At the exit of a monochromator, nine light guides have to gather into one narrow opening that also picks out the colour band. The box's flat wall lies in the focal plane and has a 6 mm beam hole with M3 threads 7.5 to either side. The spectrum spreads sideways there at up to 8.3 nm/mm, the band may be 5 nm wide, and the entrance slit's image is 3 mm high. Each guide has a 1.5 mm jacket and a core of loose fine strands that make up a 0.5 mm circle, free to be rearranged. It is a dark, clean place without load; 600 a year.

The band sets the slot's width: 5 / 8.3 is 0.6 mm. With the image's height of 3 mm that gives 1.8 mm², and nine cores of 0.5 add up to 1.77 mm², so their strands just fill it. The ferrule is thus the exit slit itself, and no separate one has to be lined up.

The body is turned from aluminium bar. A flange 22 in diameter and 3 thick puts the slot's face on the wall, in focus, with two 3.4 holes for the screws. Behind it stands a neck 8 in diameter and 12 long, slim enough to leave room for M3 button heads.

A 5.5 bore takes the jackets, as nine circles of 1.5 pack into 5.42. It ends 2 mm from the face, so the slot is short. The slot is wire-cut, because a cutter for 0.6 mm would be too frail.

The part in CadQuery (millimetres):

```python
"""Bundle ferrule. Its slot is the exit slit: the bare strands of the nine cores fill it."""

from math import radians, tan
import cadquery as cq

M3_FREE = 3.4

SLIT = (0.6, 3)
SLIT_SPAN = 15
SLIT_D = 22
BUNDLE_STEPS = ((SLIT_D, 3), (8, 12))
BUNDLE_BORE = (5.5, 12)


def blind_bore(z, d, depth):
    """A hole that ends in the point of a 140 degree drill."""
    bottom = z - depth
    tip = bottom - d / 2 * tan(radians(20))
    return (
        cq.Workplane("XZ")
        .polyline([(0, z), (d / 2, z), (d / 2, bottom), (0, tip)])
        .close()
        .revolve(360, (0, 0), (0, 1))
    )


(flange_d, flange_h), (neck_d, neck_h) = BUNDLE_STEPS

slit = cq.Workplane("XY").rect(*SLIT).extrude(BUNDLE_BORE[1]).edges("|Z").fillet(0.15)

ferrule = (
    cq.Workplane("XY")
    .circle(flange_d / 2)
    .pushPoints([(-SLIT_SPAN / 2, 0), (SLIT_SPAN / 2, 0)])
    .circle(M3_FREE / 2)
    .extrude(flange_h)
    .faces(">Z")
    .workplane(origin=(0, 0, flange_h))
    .circle(neck_d / 2)
    .extrude(neck_h)
    .cut(blind_bore(flange_h + neck_h, *BUNDLE_BORE))
    .cut(slit)
)

result = ferrule
```
